- 400,000 a year, two per robot.
- Job: gives a small floor-cleaning robot its grip on tile, laminate and wood.
- Wheel: seat 18 mm across and 4 wide, with a rib 1 wide and 0.7 high round its middle. Datum: the wheel's axis and the seat's inner edge.
- Rolling diameter when fitted: 22 to 23 mm.
- Load: about 1.5 N each, at 170 rpm.
- It must grip in normal travel, and slip without damage when the robot is blocked. It is also pushed sideways as the wheels are swung round.
- Fitted by hand, without adhesive.
- Indoor dust, hair and sand; no oil.

Grip at a load of only 1.5 N calls for a soft, tough rubber. Natural rubber offers both and wears slowly when it slips. With no oil about, its weakness there doesn't matter.

The tyre has to hold without glue, so it is moulded 3 per cent small, 17.46 across inside for the 18 seat. A groove 1.1 wide and 0.7 deep takes the wheel's rib and stops it creeping sideways.

Moulded at 22 outside, it grows to about 22.4 when stretched on. The wall is 2.3 thick, and 1.6 over the groove. It is 3.8 wide, so it ends 0.1 inside each edge of the seat, and its outer corners are rounded by 0.6.

It is compression moulded, parted round its middle. The groove is an undercut, but the soft ring stretches off its core, so the mould stays simple.

The model, in build123d:

```python
"""Tyre. Moulded 3 per cent under its seat, with a groove for the wheel's rib."""

from build123d import *

SIDES = (-1, 1)
ADD = Mode.ADD
WHEEL_R = 11
TYRE_W = 4
TYRE_SEAT = 9
TYRE_RIB = (1, 0.7)


def outline(corners):
    """A polygon of (x, y) or (x, y, radius) corners."""
    with BuildSketch() as sketch:
        with BuildLine():
            Polyline(*[c[:2] for c in corners], close=True)
        make_face()
        for x, y, *radius in corners:
            if radius:
                fillet(sketch.vertices().sort_by_distance((x, y, 0))[0], radius[0])
    return sketch.sketch


def repeat(solid, at, mode):
    """Adds or cuts a feature at one place, or at each of a list of places."""
    with Locations(*(at if isinstance(at, list) else [at])):
        return add(solid, mode=mode)


def spin(corners, at=(0, 0), mode=ADD):
    """Revolves an outline of (r, z) about an upright axis."""
    return repeat(revolve(Plane.XZ * outline(corners), Axis.Z, mode=Mode.PRIVATE), at, mode)


inner = 0.97 * TYRE_SEAT
near, far = ((TYRE_W + s * (TYRE_RIB[0] + 0.1)) / 2 for s in SIDES)
with BuildPart() as tyre:
    spin([(inner, 0.1), (WHEEL_R, 0.1, 0.6), (WHEEL_R, TYRE_W - 0.1, 0.6), (inner, TYRE_W - 0.1), (inner, far), (inner + TYRE_RIB[1], far), (inner + TYRE_RIB[1], near), (inner, near)])

result = tyre.part
```
